- Upper leg link of a walking robot; the same piece should serve left and right.
- Datum: hip axis and the leg's middle plane.
- Inner side: a servo horn with its face 13 mm from the middle plane, an 8 mm pilot 2 mm high, and eight M2.5 threads on a 22 mm circle. Peak torque is 6 N m.
- Outer side: a 3 mm hip pin, fixed in the thigh, runs on into a bush that starts 13.65 mm out.
- Knee: a 3 mm pin, fixed in the thigh, 80 mm below the hip. The shank on it is 17.4 mm wide.
- A parallel link turns on a 3 mm pin 50 mm below the hip, in flanged bushes 4.5 mm outside.
- Cords run down the middle plane. From behind, a rod with a 16 mm clip comes along the middle plane to 5 mm from the hip axis, its clip to 7.5 mm.
- Outdoors; four a year.

The shank and the cords need the middle, so the thigh is a fork: two cheeks 4 mm thick and 18 mm apart, tied by two round posts. It is 26 mm wide. Turned half round, it fits the other leg.

The 6 N m enters one cheek only. A plain 15 × 4 mm section would see 6,000 / 150 = 40 MPa, too much for printed ASA. A rib 13 × 3.8 mm inside brings it to about 25 MPa. The rib rises out of the hub on a ramp, under the clip's path.

Screw threads alone would be a poor drive in plastic. Four cap screws stand in the horn, and their heads fit reamed seats: 6,000 / (4 × 11) = 136 N each. Two button screws hold the thigh on, and notches in the outer cheek let a straight driver reach them.

It is printed in ASA, on edge, so the layers run along the link, and the pin holes are reamed in line. ABS is about as strong, but sunlight makes it brittle, and a brittle thigh can snap under the servo's peak torque.

The model, in CadQuery:

```python
"""Thigh, printed in ASA for outdoor use. Twin cheeks. The inner one takes the MX-64 horn: a pilot of 8 and eight M2.5 on a circle of 22."""

import cadquery as cq
from math import cos, radians, sin, sqrt

THIGH = 80
PANTO = 30                      # pantograph pivots, above knee and ankle
PIN_PRESS = 2.97
BUSH_SEAT = 4.47
BUSH_FLANGE = 7.5
BUSH_LIP = 0.75
BUSH_PROUD = 0.1                # the flange stands out as a thrust washer
SINK = BUSH_LIP - BUSH_PROUD
LEAD_IN, EDGE, GAP = 0.3, 0.8, 0.3
CLEAR = {2: 2.3, 2.5: 2.8, 3: 3.4, 4: 4.5}
FORK_IN, FORK_OUT = 9, 13       # cheeks of thigh, foot and first toe segment
THIGH_W, HUB_R, HUB_BLEND, BOSS_D, BOSS_H = 15, 15, 35, 12, 2.2
THIGH_POSTS = ((-27, 6), (PANTO - THIGH, 8))        # z, diameter
RIB_W, RIB_H, RIB_RAMP = 13, 3.8, (-5.5, -13.5)     # inside the driven cheek, for the servo's stall torque
MX64 = dict(front=-13, back=48.1, width=40.2, body=30, body_back=43, span=34, flange=3.5, cover=3.5, corner=6,
            holes=[(x, z) for x in (-4, 18, 40) for z in (-17.3, 17.3)] + [(45.3, -11), (45.3, 11)],
            socket=27, horn=28, horn_t=3, circle=22, screw=2.5, pitch=0.45)
PILOT_D = 8
PILOT_H = 2
HIP_DOGS, HIP_SCREWS, DOG_SEAT = (0, 45, 135, 270), (225, 315), 4.53        # angles of the four cap screws that drive and the two button screws that hold; seat of a cap screw's head
HEAD_D, HORN_SINK = 5.1, 0.8    # the horn screws' heads lie clear of the spring guide's clip


def polar(r, angle):
    return (r * cos(radians(angle)), r * sin(radians(angle)))


THIGH_BORES = [((0, 0), PIN_PRESS, -FORK_OUT, FORK_OUT), ((0, -THIGH), PIN_PRESS, -FORK_OUT, FORK_OUT), ((0, PANTO - THIGH), BUSH_SEAT, -FORK_OUT, FORK_OUT)]
DOG_BORES = [(polar(MX64["circle"] / 2, a), DOG_SEAT, -FORK_OUT, RIB_H - FORK_IN) for a in HIP_DOGS]


def side(t):
    """The sketch plane t to the left of the middle, with x and z as in the piece."""
    return cq.Workplane("XZ", origin=(0, -t, 0))


def cross(spots, d, t0, t1):
    """Round holes, or posts, across a piece."""
    return side(t0).pushPoints(spots).circle(d / 2).extrude(t1 - t0)


def seat(spot, d, t0, t1, through=True):
    """A fitted hole with a lead-in at its mouth, and at its far end too if it goes through."""
    (x, z), r, depth = spot, d / 2, t1 - t0
    profile = [(0, 0), (r + LEAD_IN, 0), (r, -LEAD_IN)]
    if through:
        profile += [(r, LEAD_IN - depth), (r + LEAD_IN, -depth)]
    else:
        profile += [(r, -depth)]
    profile += [(0, -depth)]
    return cq.Workplane("XY", origin=(x, -t0, z)).polyline(profile).close().revolve(360, (0, 0, 0), (0, 1, 0))


def cheek(length, width, t0, t1, top=0):
    """A bar with round ends, centred on top and -length, whose edges are rounded on the face t1."""
    return (
        side(t0)
        .center(0, (top - length) / 2)
        .slot2D(length + top + width, width, 90)
        .extrude(t1 - t0)
        .faces("<Y" if t1 > t0 else ">Y")
        .edges()
        .fillet(EDGE)
    )


circle, (ramp_top, ramp_foot), pivot = MX64["circle"] / 2, RIB_RAMP, PANTO - THIGH

# the hub runs into the bar by arcs of HUB_BLEND
half = THIGH_W / 2
blend_x = half + HUB_BLEND
blend_z = -sqrt((HUB_R + HUB_BLEND) ** 2 - blend_x ** 2)
hub_x, hub_z = (c * HUB_R / (HUB_R + HUB_BLEND) for c in (blend_x, blend_z))

thigh = (
    side(-FORK_IN)
    .moveTo(half, -THIGH)
    .lineTo(half, blend_z)
    .tangentArcPoint((hub_x, hub_z), relative=False)
    .threePointArc((0, HUB_R), (-hub_x, hub_z))
    .tangentArcPoint((-half, blend_z), relative=False)
    .lineTo(-half, -THIGH)
    .threePointArc((0, -THIGH - half), (half, -THIGH))
    .close()
    .extrude(FORK_IN - FORK_OUT)
    .faces(">Y")
    .edges()
    .fillet(EDGE)
)
thigh = thigh.union(cheek(THIGH, THIGH_W, FORK_IN, FORK_OUT))

# the rib rises out of the hub, under the path of the guide's clip
rib = (
    cq.Workplane("YZ")
    .polyline([(FORK_IN, ramp_top), (FORK_IN - RIB_H, ramp_foot), (FORK_IN - RIB_H, pivot), (FORK_IN, pivot + ramp_foot)])
    .close()
    .extrude(RIB_W / 2, both=True)
)
thigh = thigh.union(rib).union(cross([(0, 0)], BOSS_D, -FORK_IN, BOSS_H - FORK_IN))
for z, d in THIGH_POSTS:
    thigh = thigh.union(cross([(0, z)], d, -FORK_IN, FORK_IN))

thigh = (
    thigh
    .cut(seat((0, 0), PILOT_D + 0.2, -FORK_OUT, PILOT_H + 0.2 - FORK_OUT, through=False))
    .cut(cross([polar(circle, a) for a in range(0, 360, 45)], CLEAR[2.5], -FORK_OUT, -FORK_IN))
    .cut(cross([polar(circle, a) for a in HIP_SCREWS], HEAD_D, -FORK_IN - HORN_SINK, FORK_OUT))     # notches the outer cheek for a straight driver
)
for spot, d, t0, t1 in DOG_BORES:
    thigh = thigh.cut(seat(spot, d, t0, t1, through=False))

# recesses for the flanges of bushes, in both outer faces
for k in (1, -1):
    thigh = thigh.cut(cross([(0, pivot)], BUSH_FLANGE + GAP, k * FORK_OUT, k * (FORK_OUT - SINK)))
for spot, d, t0, t1 in THIGH_BORES:
    thigh = thigh.cut(seat(spot, d, t0, t1))

result = thigh
```
